- The pressure-bearing barrel of an expulsion fuse for 10 kV. It also ties the holder's two metal ends together.
- Datum: the closed end, z along the axis.
- Inside: an arc-quenching liner, 21.7 outside, running the full length and bonded in.
- Closed end: a metal socket, 30.3 bore and 38 deep.
- Near the open end: a metal collar, 30.3 bore, from z = 321 to 342.
- Cross pins of 4 mm lock both fittings, with their axes 15.5 from the tube's axis: at z = 11 and 28.5 on one side, and at z = 338.4 on the other.
- Beyond the open end a moving lever needs everything past z = 365.
- Loads: the gas blast of an 8 kA fault, recoil, and a stick's pull of 150 N. Outdoors, −40 to +55 °C, with full voltage along it from when the fuse blows until the holder drops.

It has to hold a gas blast and insulate at once, which rules out metal, and the liner already handles the arc. Glass fibre wound in epoxy puts strength round the hoop, where pressure needs it.

The bore is 22 mm and the outside 30 mm. That leaves 0.3 mm on diameter for adhesive at the liner and at both fittings, and a wall of 4 mm. Burst strength at 8 kA is to be tested.

At 355 mm the tube ends 13 mm beyond the collar, so gas leaves clear of the metal, and 10 mm short of the lever's space.

Long wound stock is sawn to length and painted against sun and rain. The pin holes are drilled with the fittings already bonded on, so they line up. Each pin only grazes the tube, cutting a groove 1.5 mm deep. It keys the joint without piercing the pressure wall.

CAD program (build123d, mm):

```python
"""Fuse tube."""

from math import cos, radians, sin
from build123d import *

TRUNNION_X = -118
TRUNNION_Z = 209.5
LEAN = 22.5
TOGGLE_L = 57.5
TUBE_TOP = 185
TUBE_D = 30
LINER_D = 22
COLLAR_PIN = (15.5, 12)  # out from the tube's axis, and up from PIVOT
MOUTH_Z = -132
SOCKET = 38
LOCK_PINS = [(-15.5, -9.5), (-15.5, -27)]
LOCK_PIN_D = 4
TUBE_L = TUBE_TOP - MOUTH_Z + SOCKET
LOW = (Align.CENTER, Align.CENTER, Align.MIN)


def polar(start, length, angle):
    return start[0] + length * cos(radians(angle)), start[1] + length * sin(radians(angle))


PIVOT = polar((TRUNNION_X, TRUNNION_Z), TOGGLE_L, 270 - LEAN)


def make_sleeve(outside, inside, length):
    with BuildPart() as sleeve:
        Cylinder(outside / 2, length, align=LOW)
        Hole(inside / 2)
    return sleeve.part


TUBE_PINS = [*[(x, SOCKET + z) for x, z in LOCK_PINS], (COLLAR_PIN[0], SOCKET - MOUTH_Z + PIVOT[1] + COLLAR_PIN[1])]

with BuildPart() as tube:
    add(make_sleeve(TUBE_D, LINER_D, TUBE_L))
    with BuildSketch(Plane.XZ):
        with Locations(*TUBE_PINS):
            Circle(LOCK_PIN_D / 2)
    extrude(amount=TUBE_D, both=True, mode=Mode.SUBTRACT)

result = tube.part
```
